A door is held shut by two sprung balls that snap behind a round-nosed strike. This part holds the balls. Heights are from the door's inner face; lengths run both ways from the strike's centre.

- Strike: 5 mm wide nose, entering square to the door and reaching down to 2.2 mm height when shut. Its foot, 34 mm long, then lies across the top of the body at 11.5 mm height.
- Balls: 5 mm, facing each other on one line at 7 mm height. With the door shut their centres are 4.4 mm from the strike's centre. They must not fall out when the door is open.
- Springs: 4.7 mm outside diameter, 9 mm long when fitted, 14 N each. An M6 x 5 set screw backs each one.
- The door has M3 threads 25.5 mm each side of the centre.
- Position must adjust by at least 0.5 mm each way along the balls' line.
- Greased, with some solvent vapour. 200 a year.

Balls, springs and set screws share one axis, so the body is a bar bored from both ends, with a slot across the middle for the strike. The slot is 5.8 mm wide and gives the nose 0.4 mm each side. Its floor is the 1.8 mm base, 0.4 mm under the nose.

Each bore is 5.1 mm and narrows to 4.6 mm for the last 0.4 mm before the slot. That lip keeps a 5 mm ball in when the door is open, yet lets it reach far enough to grip the strike. The outer 6.5 mm of each bore takes the M6 set screw.

The body is 9 mm wide and 11 mm high, which clears the strike's foot by 0.5 mm. Its top edges are rounded to 4 mm, nearly concentric with the bores, which leaves about 1 mm of wall over the threads.

The base runs out to 60 mm, with slots that let it shift 0.8 mm each way. Free-cutting brass mills and taps cleanly at this size; nickel plate protects it.

The part in OpenSCAD (millimetres):

```openscad
// Catch body.

$fn = 96;
eps = 0.01;

CATCH_PITCH = 51;
CATCH = [60, 9, 11];
CATCH_BASE = 1.8;
BARREL = 20;
THROAT = 5.8;
CATCH_SLOT = [1.6, 3.4];  // between centres, width
BALL_H = 7;
BALL_BORE = 5.1;
BALL_MOUTH = 4.6;
BALL_LIP = 0.4;
TOP_R = 4;


// Blind hole down from z = 0, with a flat bottom.
module drilled(d, deep) {
    translate([0, 0, -deep])
        cylinder(d = d, h = deep + eps);
}

// Block along x, with its two long top edges rounded.
module barrel() {
    rotate([90, 0, 90])
        linear_extrude(2 * BARREL, center = true)
            hull() {
                translate([-CATCH[1] / 2, 0])
                    square([CATCH[1], CATCH[2] - TOP_R]);
                for (s = [-1, 1])
                    translate([s * (CATCH[1] / 2 - TOP_R), CATCH[2] - TOP_R])
                        circle(TOP_R);
            }
}

module slot(size, h) {
    linear_extrude(h)
        hull()
            for (s = [-1, 1])
                translate([s * size[0] / 2, 0])
                    circle(d = size[1]);
}

difference() {
    union() {
        barrel();
        translate([-CATCH[0] / 2, -CATCH[1] / 2, 0])
            cube([CATCH[0], CATCH[1], CATCH_BASE]);
    }

    translate([-THROAT / 2, -5, CATCH_BASE])
        cube([THROAT, 10, CATCH[2] - CATCH_BASE + eps]);

    for (s = [-1, 1])
        translate([s * BARREL, 0, BALL_H])
            rotate([0, s * 90, 0]) {
                drilled(6, 6.5);
                drilled(BALL_BORE, BARREL - THROAT / 2 - BALL_LIP);
                drilled(BALL_MOUTH, BARREL);
            }

    // slots, to set it to the strike
    for (s = [-1, 1])
        translate([s * CATCH_PITCH / 2, 0, -eps])
            slot(CATCH_SLOT, CATCH_BASE + 2 * eps);
}
```
